The driven forearm of a small desktop robot arm is a rocker on the elbow: a push rod moves its tail, and its other end carries one side of the gripper.

Measured from the elbow axis, on one straight line:
- Elbow: an M3 screw fixed in the upper arm, whose flat face lies 0.1 mm from the forearm. These two faces keep the hand from rolling.
- Tail, 34 mm to the rear: an M3 screw fixed in the push rod.
- Wrist, 80 mm to the front: an M3 screw fixed in the wrist plate, whose face is in line with the upper arm's. Just ahead of it a lip of the gripper reaches into the forearm's plane, its nearest edge 4.7 mm from the wrist axis.

The forearm turns on all three screws. A stalled motor puts 0.18 N m into it at the elbow. In use it holds about 0.06 N m, and its own weight counts against a small motor. Yearly need: 2,000. Pupils must be able to see through it.

All three screws are held by the neighbours, so the forearm has three running holes of 3.2 mm and no threads. It is a flat bar, laser-cut from 3 mm clear acrylic, which is light and needs no tool.

The bar is 7.5 mm wide. Beside the elbow, where the moment is greatest, its section modulus is 3 x 7.5² / 6 = 28 mm³, so a stalled motor gives at most 180 / 28 = 6.4 MPa.

At the elbow the bar widens to a boss of 11 mm diameter. This makes up for the hole, and gives a broader face against the upper arm to resist rolling. Fillets of 3 mm lead the bar into the boss, since acrylic cracks from sharp inner corners. The ends are simply rounded about their holes. At the wrist this radius of 3.75 mm leaves 4.7 - 3.75 = 0.9 mm to the gripper's lip, so there is no room for a boss like the elbow's.

CAD program (CadQuery, mm):

```python
"""Left forearm."""

import cadquery as cq

SHEET = 3                      # order it sorted to 0.1: other parts of the arm, cut from the same sheet, slot together and allow no more
CLEAR_D = 3.2                  # an M3 screw runs in this hole
LINK = 80                      # from the elbow to the wrist
TAIL = 34                      # from the elbow to the push rod's screw
FOREARM_W = 7.5
ELBOW_R = 5.5

arm = (
    cq.Workplane("XY")
    .pushPoints([((LINK - TAIL) / 2, 0)])
    .slot2D(LINK + TAIL + FOREARM_W, FOREARM_W)
    .extrude(SHEET)
    .union(cq.Workplane("XY").circle(ELBOW_R).extrude(SHEET))
)

# The corners where a bar runs into a boss.
arm = (
    arm.edges("|Z")
    .edges(cq.selectors.BoxSelector((-ELBOW_R, -ELBOW_R, 0), (ELBOW_R, ELBOW_R, SHEET)))
    .fillet(3)
)

arm = (
    arm.faces(">Z")
    .workplane(origin=(0, 0, 0))
    .pushPoints([(-TAIL, 0), (0, 0), (LINK, 0)])
    .hole(CLEAR_D)
)

result = arm
```
